A service panel slopes at 45 degrees through the front cover of a driverless carrier. Its lower half stands out as a wedge, and its upper half lies in a recess. Each side of it needs closing. In mm, y forward from the vehicle's centre, z up from the floor:

- The panel's outer face runs from y 755, z 228 up to y 655, z 328. The wedge's upright front goes down from there to z 186.
- The cover's front face is at y 710 and its top at z 328, with a 4 mm outer bend. It is cut away for the panel back to y 655, with a 2 mm slot left for this part at each side.
- A fixing bar, between y 673 and 679 and z 245 and 275, ends against the part's inner face. Through it, the part carries cover and wedge.
- A foot may press on the wedge's tip with 300 N, shared by two such parts.

Yearly need: 300, painted with the cover.

Wedge and recess share one side plane, so a single flat plate closes both. It is 2 mm DC01 like the sheets it is welded to, and laser cutting finishes it without a fold.

The front edge follows the wedge: up at y 755, then back along the 45 degree slope to y 710, z 273, where the panel passes through the cover. From there it rises with the cover's face and turns over the top with the same 4 mm radius. The seams can then be ground flush.

The rear edge is free, so it does the carrying. It runs from the wedge's foot back to y 665, 8 mm behind the bar, which leaves room for a weld all round the bar's end.

With 150 N on the tip, 76 mm in front of the bar, the plate bends in its own plane. It is 110 mm deep there, and the stress is about 3 MPa. Being flat and symmetrical through its thickness, one piece serves both sides.

CAD program (build123d, mm):

```python
"""Nose cheek. Forward is -y here, so the brief's y values are negative."""

from build123d import *

body_y = 710
cover_t = 2
cover_z1 = 328
lock_z = 300
nose_y = 755
nose_z0 = 186
nose_z1 = 228
nose_top_y = nose_y - (cover_z1 - nose_z1)
bar_z = 260
short_standoff = 73
frame_y = 600


def outline(points, plane=Plane.XY):
    """A sketch through points (x, y), or (x, y, radius) where a corner is rounded."""
    with BuildSketch() as sketch:
        Polygon(*(p[:2] for p in points), align=None)
        for x, y, r in (p for p in points if len(p) == 3):
            fillet(sketch.vertices().sort_by_distance((x, y, 0))[0], r)
    face = sketch.face()
    return plane * (face if face.normal_at().Z > 0 else -face)


with BuildPart() as cheek:
    back = -frame_y - short_standoff + 8
    extrude(outline([(-nose_y, nose_z0), (-body_y + 10, nose_z0), (back, bar_z - 20), (-nose_top_y, lock_z), (-nose_top_y, cover_z1), (-body_y, cover_z1, 2 * cover_t),
                     (-body_y, nose_z1 + nose_y - body_y), (-nose_y, nose_z1)], Plane.YZ), cover_t)

result = cheek.part
```
